This is the inner front wall of a battery cabinet. It carries the front ends of the shelves, about 300 N in all, and lets cooling air in. Heights are from the base's underside, x from the middle, y rearward from the wall's outer face.

- Base rim, 20 high, behind the wall: M5 at x ±94, height 12.
- Shelves: M5 at x ±36 and 5 mm pegs at ±80, heights 195, 366, 537.
- Top rails and fascia: M4 at x ±100 and ±60, height 564.
- Side panels on x ±123.7: M4 at y 9.5, heights 28, 285, 544. Top cover the same way at 576.5; its front lip hangs down to 577.
- Battery bars enter sideways at heights 75, 246 and 417. Their ends are 24 high and reach forward to y 6.
- Floors at 35, 206, 377. Behind the wall, stops cover 20 to 120 above each floor, and shelf ends from 151 up.

No opening may pass a 12.5 ball. 2,000 a year.

A folded sheet can be wall, post and screw strip at once. I use 1.5 mm DC01, turret-punched, folded and powder-coated.

Both sides fold back 18 to form flanges. They stiffen the wall and hold the clinch nuts for the side panels. They start at 20.5, just above the base rim. Three notches of 30 in each flange let the 24 high bar ends pass with 3 to spare above and below.

The wall stops at 575, 2 under the cover's lip. Only a narrow ear on each side runs higher, to hold the cover's nut at 576.5.

Peg holes are 5.3 for 5 mm pegs, so the shelves locate themselves before their bolts go in.

The widest free band for air lies between stop and shelf end, 120 to 151 above each floor. There I put 23 upright slots of 22 × 5 a tier. The 69 slots give about 72 cm², and at 5 wide they are far below the 12.5 ball.

The part in build123d (millimetres):

```python
"""Front wall."""

from build123d import *

X, Y, Z = Vector(1, 0, 0), Vector(0, 1, 0), Vector(0, 0, 1)
SIDES = (-1, 1)
HAND = {-1: "left", 1: "right"}
STANDING = (Align.CENTER, Align.CENTER, Align.MIN)
WIDTH, DEPTH, HEIGHT = 250, 590, 655
FASCIA_DEPTH = 26
GROUND = 70  # floor to the underside of the base
SKIN, FRAME, BASE = 1, 1.5, 2  # sheet thicknesses; every inside radius is one thickness
HALF = WIDTH / 2
FIT = 0.3  # room under a cover's folded edge, for the tolerance of bends and paint; its screws draw the edge in
PANEL_X = HALF - FIT
INNER = PANEL_X - SKIN
BACK = DEPTH - FASCIA_DEPTH
REAR = BACK - SKIN - FIT  # outer face of the rear panel
REAR_IN = REAR - FRAME
TOP_H = HEIGHT - GROUND
CLEAR = {3: 3.4, 4: 4.5, 5: 5.5, 6: 6.6, 8: 9}
CLINCH = {4: 5.4, 5: 6.4, 6: 8.7}
LUG = 1  # thickness of a cable lug under its nut
EARTH_WASHER, THICK_WASHER = (14, 1.5), (17, 3)  # M6: DIN 6796 conical, pulled flat, and DIN 7349
TONGUE_SCREW = (35, 15)
FASCIA_SCREW_X = 60
SEAM = 0.5
FRONT_SCREW_Y, EDGE_SCREW_H = 9.5, (28, 285, 544)
COVER_SCREW_H = 576.5
RAIL_SCREW_Y, RAIL_SCREW_H = (155, 413), 562
BASE_SCREW_H = 12
WRAP_SCREW_X = 113
COVER_SCREW_X = 50
BLOCK_L = 151
TIER_PITCH, FIRST_FLOOR_H = 171, 35
ROWS = (7, 7, 6)  # blocks a side, from the bottom tier up
FLOOR_H = [FIRST_FLOOR_H + k * TIER_PITCH for k in range(len(ROWS))]
SHELF_H = [h + TIER_PITCH for h in FLOOR_H]  # each shelf roofs the tier under it
SHELF_BOLT_X, SHELF_BOLT_DROP = 36, 11  # their heads lie behind the fascia
PEG_X = 80
PEG_D = 5
PLAY = 0.3
PAD_ROOM = 2
LINER = 0.5
STOP_Y = 22
BAY_L = 470
ROW_MID = STOP_Y + BAY_L / 2
BULKHEAD_Y = STOP_Y + BAY_L
BULKHEAD_BACK = BULKHEAD_Y + FRAME
SHELF_X = 93
SHELF_LIP = TIER_PITCH - LINER - BLOCK_L - PAD_ROOM
BASE_RIM = 20
BASE_BOLT = (94, 12)
STIFFENER_X = 53
WALL_FLANGE, WALL_H, WALL_NOTCH = 18, 575, 30
WALL_SLOT, WALL_SLOT_PITCH, WALL_SLOTS, WALL_SLOT_RISE = (22, 5), 10, 23, 136
DIVIDER_SCREW_X, DIVIDER_SCREW_Y = 12, (-180, 0, 180)
FOOT_BOLT_Y = 13
STAY_SCREW_X = 60
RAIL_TAB_X = 100
TOP_SCREW_H = 564
BAR_X, BAR_RISE = 97, 40  # face of the retaining bars, and their middle above a floor
BAR_H = [h + BAR_RISE for h in FLOOR_H]
BAR_DEPTH = 15
BAR_SCREW_Y = ROW_MID - (FRAME + STOP_Y) / 2  # in the middle of the row stop's wall
BRIM_MID = 26
SHIELD_T = 1
SHIELD_SCREWS = (-200, 200)
LIP_SCREW_DROP = SHELF_LIP / 2
CASTOR_X, CASTOR_INSET = 87, 40
CASTORS = [(s * CASTOR_X, y) for y in (CASTOR_INSET, BACK - CASTOR_INSET) for s in SIDES]  # the front pair is braked
CASTOR_HOLES = 48
CASTOR_T = 2
CASTOR_BOLTS = [(x + i * CASTOR_HOLES / 2, y + j * CASTOR_HOLES / 2) for x, y in CASTORS for i in SIDES for j in SIDES]
ARM_X = 55
ARM_INSET = 160
ARM_T = 8
ARM_SLOT_R = 52
ARMS = [(s, y, fold) for y, fold in ((ARM_INSET, 1), (BACK - ARM_INSET, -1)) for s in SIDES]  # side, pivot, and the way along y that it folds
ARM_BOLTS = [(s * x, y) for s, y, _ in ARMS for x in (ARM_X, ARM_X + ARM_SLOT_R)]  # the pivot, and the clamp in the slot
ARM_H = -THICK_WASHER[1] - ARM_T  # its underside; the washers keep it clear of the side panel's edge
EARTH_BOLT_H, EARTH_STUD, BASE_STUD = 70, (40, 55), (110, 455)  # the base's stud stands beside the stack, open to a driver from above
BREAKER_H = 335
NOSE = 73.5
DIN_DEPTH = 7.5
DIN_T = 1
DIN_RECESS = 5.5
DIN_SCREW_X = 79
NOSE_PROUD = 11  # of the rear panel
BREAKER_Y = REAR + NOSE_PROUD - NOSE
DIN_Y = BREAKER_Y + DIN_RECESS - DIN_DEPTH
CRADLE_SCREWS = (202, 26)
GUARD_SCREWS = (120, 126)
GUARD_HOLES = [(i * GUARD_SCREWS[0] / 2, j * GUARD_SCREWS[1] / 2) for i in SIDES for j in SIDES]
HATCH_SCREW_X = 96
STANDOFF_L = 16
HATCH_Y = REAR_IN + STANDOFF_L
SOCKET_X, SOCKET_H, SOCKET_PROUD = 25, 520, 7
SOCKET_T = 16
SOCKET_HOLES = (22, 41)
SOCKET_Y = REAR + SOCKET_PROUD
SOCKET_BRACKET_SCREW = (22, 12)
CAP_SCREWS = 58


def span(x0, x1, y0, y1, mode=Mode.ADD):
    """A rectangle between two pairs of limits."""
    with Locations(((x0 + x1) / 2, (y0 + y1) / 2)):
        Rectangle(abs(x1 - x0), abs(y1 - y0), mode=mode)


def flange(corner, out, up, length, height, t):
    """A square bend and its leg. corner: middle of the sharp outside edge; out: from the web to that edge; up: along the leg."""
    with BuildPart() as leg:
        with BuildSketch(Plane(corner, x_dir=out, z_dir=out.cross(up))):
            with Locations((-2 * t, 2 * t)):
                Circle(2 * t)
                Circle(t, mode=Mode.SUBTRACT)
            span(-2 * t, t, -t, 2 * t, Mode.INTERSECT)
            span(-t, 0, 2 * t, height)
        extrude(amount=length / 2, both=True)
    return leg.part


def facing(points, way):
    return Locations(*[Plane(Vector(p), z_dir=way) for p in points])


def pierce(d, points, way, t=FRAME):
    """Round holes from points on one face of the sheet; way leads into the metal."""
    with facing(points, way):
        Cylinder(d / 2, t, align=STANDING, mode=Mode.SUBTRACT)


PANEL_SCREWS = [(FRONT_SCREW_Y, h) for h in EDGE_SCREW_H] + [(y, RAIL_SCREW_H) for y in RAIL_SCREW_Y] + [(RAIL_SCREW_Y[0], BASE_SCREW_H)]
TIERS = list(enumerate(SHELF_H, 1))


def pair(x, y, h, way):
    return [((s * x, y, h), way) for s in SIDES]


SEATS = {
    "Clinch nut M4": {
        "base": [((s * (INNER - BASE), RAIL_SCREW_Y[0], BASE_SCREW_H), X * -s) for s in SIDES],
        "front wall": [((s * (INNER - FRAME), FRONT_SCREW_Y, h), X * -s) for s in SIDES for h in (*EDGE_SCREW_H, COVER_SCREW_H)],
        **{f"{HAND[s]} rail": [((s * (INNER - FRAME), y, RAIL_SCREW_H), X * -s) for y in RAIL_SCREW_Y] for s in SIDES},
        **{f"divider {n}": [((DIVIDER_SCREW_X, ROW_MID + y, h - 2 * FRAME), -Z) for y in DIVIDER_SCREW_Y] for n, h in TIERS},
        **{f"shelf {n}": [((s * (SHELF_X - FRAME), ROW_MID + y, h - LIP_SCREW_DROP), X * -s) for s in SIDES for y in SHIELD_SCREWS] for n, h in TIERS},
    },
    "Clinch nut M5": {
        "base": pair(BASE_BOLT[0], FRAME + BASE, BASE_BOLT[1], Y) + pair(BASE_BOLT[0], REAR_IN - BASE, BASE_BOLT[1], -Y),
        **{f"{HAND[s]} stiffener": [((s * STIFFENER_X, BULKHEAD_Y + FOOT_BOLT_Y, FIRST_FLOOR_H - BASE), -Z)] for s in SIDES},
        **{f"shelf {n}": pair(SHELF_BOLT_X, 2 * FRAME, h - SHELF_BOLT_DROP, Y) + pair(SHELF_BOLT_X, BULKHEAD_Y - FRAME, h - SHELF_BOLT_DROP, -Y) for n, h in TIERS},
    },
    "Clinch nut M6": {
        "base": [((x, y, BASE), Z) for x, y in CASTOR_BOLTS + ARM_BOLTS],
        "rear panel": [((0, REAR_IN, EARTH_BOLT_H), -Y)],
    },
    "Earth stud M6": {
        "base": [((*BASE_STUD, 0), Z)],
        "rear panel": [((EARTH_STUD[0], REAR, EARTH_STUD[1]), -Y)],
    },
    "Flange nut M6": {"base": [((*BASE_STUD, BASE + LUG), Z)], "rear panel": [((EARTH_STUD[0], REAR_IN - LUG, EARTH_STUD[1]), -Y)]},
    "Flange bolt M6x10": {
        "castors": [((x, y, -CASTOR_T), -Z) for x, y in CASTOR_BOLTS],
        "earth": [((0, REAR + EARTH_WASHER[1], EARTH_BOLT_H), Y)],
    },
    "Flange bolt M5x10": {
        "front wall": pair(BASE_BOLT[0], 0, BASE_BOLT[1], -Y),
        **{f"shelf {n}": pair(SHELF_BOLT_X, 0, h - SHELF_BOLT_DROP, -Y) for n, h in TIERS},
        "bulkhead": [seat for h in SHELF_H for seat in pair(SHELF_BOLT_X, BULKHEAD_BACK, h - SHELF_BOLT_DROP, Y)],
        "bulkhead foot": pair(STIFFENER_X, BULKHEAD_Y + FOOT_BOLT_Y, FIRST_FLOOR_H + FRAME, Z),
        "rear panel": pair(BASE_BOLT[0], REAR, BASE_BOLT[1], Y),
    },
    "Flush screw M4x6": {
        **{f"{HAND[s]} panel": [((s * PANEL_X, y, h), X * s) for y, h in PANEL_SCREWS] for s in SIDES},
        "top cover": [((s * HALF, FRONT_SCREW_Y, COVER_SCREW_H), X * s) for s in SIDES],
        **{f"divider {n}": [((DIVIDER_SCREW_X, ROW_MID + y, h), Z) for y in DIVIDER_SCREW_Y] for n, h in TIERS},
    },
    "Pan screw M4x6": {
        **{f"{HAND[s]} panel": [((s * WRAP_SCREW_X, BACK, h), Y) for h in EDGE_SCREW_H] for s in SIDES},
        "top cover": pair(COVER_SCREW_X, BACK, COVER_SCREW_H, Y),
        "rails front": pair(RAIL_TAB_X, 0, TOP_SCREW_H, -Y),
        "rails rear": pair(RAIL_TAB_X, REAR, TOP_SCREW_H, Y),
        "stay": pair(STAY_SCREW_X, REAR, TOP_SCREW_H, Y),
        "fascia": pair(FASCIA_SCREW_X, FRAME, TOP_SCREW_H, Y) + pair(*TONGUE_SCREW, -SKIN, -Z),
        "bars": [((s * (BAR_X + FRAME), ROW_MID + end * BAR_SCREW_Y, h), X * s) for s in SIDES for h in BAR_H for end in SIDES],
        "shields": [((s * (BAR_X + BAR_DEPTH + SHIELD_T), ROW_MID + y, h - BRIM_MID), X * s) for s in SIDES for h in BAR_H for y in SHIELD_SCREWS],
        "shield roofs": [((s * (SHELF_X + SHIELD_T), ROW_MID + y, h - LIP_SCREW_DROP), X * s) for s in SIDES for h in SHELF_H for y in SHIELD_SCREWS],
        "breaker bracket": [seat for s in SIDES for seat in pair(CRADLE_SCREWS[0] / 2, REAR, BREAKER_H + s * CRADLE_SCREWS[1] / 2, Y)],
        "guard": [((x, REAR + FRAME, BREAKER_H + h), Y) for x, h in GUARD_HOLES],
        "fuse hatch": [((HATCH_SCREW_X, HATCH_Y + FRAME, BREAKER_H), Y)],
        "socket brackets": [seat for s in SIDES for seat in pair(SOCKET_X + SOCKET_BRACKET_SCREW[0], REAR, SOCKET_H + s * SOCKET_BRACKET_SCREW[1], Y)],
        **{f"{HAND[s]} socket cover": [((s * SOCKET_X, REAR + SKIN, SOCKET_H + end * CAP_SCREWS / 2), Y) for end in SIDES] for s in SIDES},
        "din rail": pair(DIN_SCREW_X, DIN_Y + DIN_T, BREAKER_H, Y),
    },
    "Pan screw M3x20": {f"{HAND[s]} socket": [((s * (SOCKET_X - SOCKET_T / 2), SOCKET_Y - y, SOCKET_H), X * -s) for y in SOCKET_HOLES] for s in SIDES},
    "Standoff M4x16": {"rear panel": [((HATCH_SCREW_X, REAR_IN, BREAKER_H), Y)]},
    "Conical washer M6": {"earth": [((0, REAR, EARTH_BOLT_H), Y)]},
    "Thick washer M6": {"stabilisers": [((x, y, 0), -Z) for x, y in ARM_BOLTS]},
    "Flange bolt M6x20": {"stabilisers": [((x, y, ARM_H), -Z) for x, y in ARM_BOLTS]},
}


def points(kind, *groups):
    return [point for group in groups for point, _ in SEATS[kind][group]]


flat = INNER - 2 * FRAME
edges = [BASE_RIM + SEAM, *[h + s * WALL_NOTCH / 2 for h in BAR_H for s in SIDES], WALL_H]  # the flanges are notched for the bars
with BuildPart() as wall:
    with BuildSketch(Plane.XZ):
        span(-flat, flat, 0, WALL_H)
    extrude(amount=-FRAME)
    for s in SIDES:
        for low, high in zip(edges[::2], edges[1::2]):
            add(flange((s * INNER, 0, (low + high) / 2), X * s, Y, high - low, WALL_FLANGE, FRAME))
        with BuildSketch(Plane.YZ.offset(s * INNER)):  # ear for the top cover's screw
            span(2 * FRAME, WALL_FLANGE, WALL_H, TOP_H - 2 * SKIN)
        extrude(amount=-s * FRAME)
        pierce(CLINCH[4], [(s * INNER, FRONT_SCREW_Y, h) for h in (*EDGE_SCREW_H, COVER_SCREW_H)], X * -s)
    pierce(CLEAR[5], points("Flange bolt M5x10", "front wall", "shelf 1", "shelf 2", "shelf 3"), Y)
    pierce(PEG_D + PLAY, [(s * PEG_X, 0, h - SHELF_BOLT_DROP) for h in SHELF_H for s in SIDES], Y)
    pierce(CLEAR[4], [(s * x, 0, TOP_SCREW_H) for x in (RAIL_TAB_X, FASCIA_SCREW_X) for s in SIDES], Y)
    with BuildSketch(Plane.XZ):
        with Locations(*[(0, h + WALL_SLOT_RISE) for h in FLOOR_H]), GridLocations(WALL_SLOT_PITCH, 0, WALL_SLOTS, 1):
            SlotOverall(*WALL_SLOT, rotation=90)
    extrude(amount=-FRAME, mode=Mode.SUBTRACT)

result = wall.part
```
